Where a 3.0 mm fibre cable leaves its plug, a sideways pull would kink it at the metal edge. This part spreads the bend.
- The cable may not be bent tighter than 30 mm.
- Two castings close round the part. They offer a groove 6.6 mm across and 1.2 mm wide, then a round way out 5.4 mm across that ends 3.9 mm behind the groove's front in the lower casting and 2.2 mm in the upper.
- A crimped hexagon, 3.45 mm across flats, lies on the cable inside the part and ends 3.4 mm behind the groove's front.
- Length is limited to 50 mm by a cabinet door.
- The cable may be pulled in any direction, at 0 to 70 °C.
- The part is threaded on before the cable's end is finished.

A soft sleeve whose stiffness falls away toward the cable does this, so I mould it in TPE, 42 mm long. The outside tapers from 5.4 to 4.2 mm. The bore tapers from 3.5 mm, where it stretches over the hexagon's corners, to 3.0 mm on the jacket. That taper also frees the core pin.

A flange 6.4 mm across and 1.2 mm thick sits in the castings' groove and holds the part without glue.

Eleven pairs of slots, 0.9 mm wide, make the rear part limber. They alternate between the sides and above and below, so it bends in every direction. Pairs that face the same way are 4.8 mm apart. At a 30 mm radius each closes by about 4.8 / 30 × 2.4 = 0.4 mm, so the slots are still open there. They soften the bend but do not stop it at the limit, and the bend itself has to be tested.

The part in CadQuery (millimetres):

```python
"""Boot."""

import cadquery as cq

REAR_Y = 56.9
CABLE_D = 3
BOOT_Y, BOOT_L, BOOT_D = 53, 42, (5.4, 4.2)
BOOT_FLANGE_D, BOOT_FLANGE_L, BOOT_BORE = 6.4, 1.2, 3.5
BOOT_SLOTS, BOOT_SLOT_Z, BOOT_PITCH, BOOT_SLOT_W, BOOT_WEB = 11, 15.8, 2.4, 0.9, 1.4


def turned(outline):
    """An outline (r, z), revolved about z."""
    return cq.Workplane("XZ").polyline(outline).close().revolve(360, (0, 0), (0, 1))


def boot_bore():
    """It stretches over the crimped sleeve, and narrows to the jacket"""
    return turned([(0, 0), (BOOT_BORE / 2, 0), (CABLE_D / 2, BOOT_L), (0, BOOT_L)])


boot = turned([(0, 0), (BOOT_FLANGE_D / 2, 0), (BOOT_FLANGE_D / 2, BOOT_FLANGE_L), (BOOT_D[0] / 2, BOOT_FLANGE_L), (BOOT_D[0] / 2, REAR_Y - BOOT_Y),
               (BOOT_D[1] / 2, BOOT_L), (0, BOOT_L)])
boot = boot.cut(boot_bore())
# Pairs of slots, in turn at the sides and above and below
for k in range(BOOT_SLOTS):
    slots = (
        cq.Workplane("XY", origin=(0, 0, BOOT_SLOT_Z + k * BOOT_PITCH))
        .polarArray((BOOT_WEB + BOOT_D[0]) / 2, 90 * (k % 2), 360, 2)
        .rect(BOOT_D[0], BOOT_D[0])
        .extrude(BOOT_SLOT_W / 2, both=True)
    )
    boot = boot.cut(slots)

result = boot
```
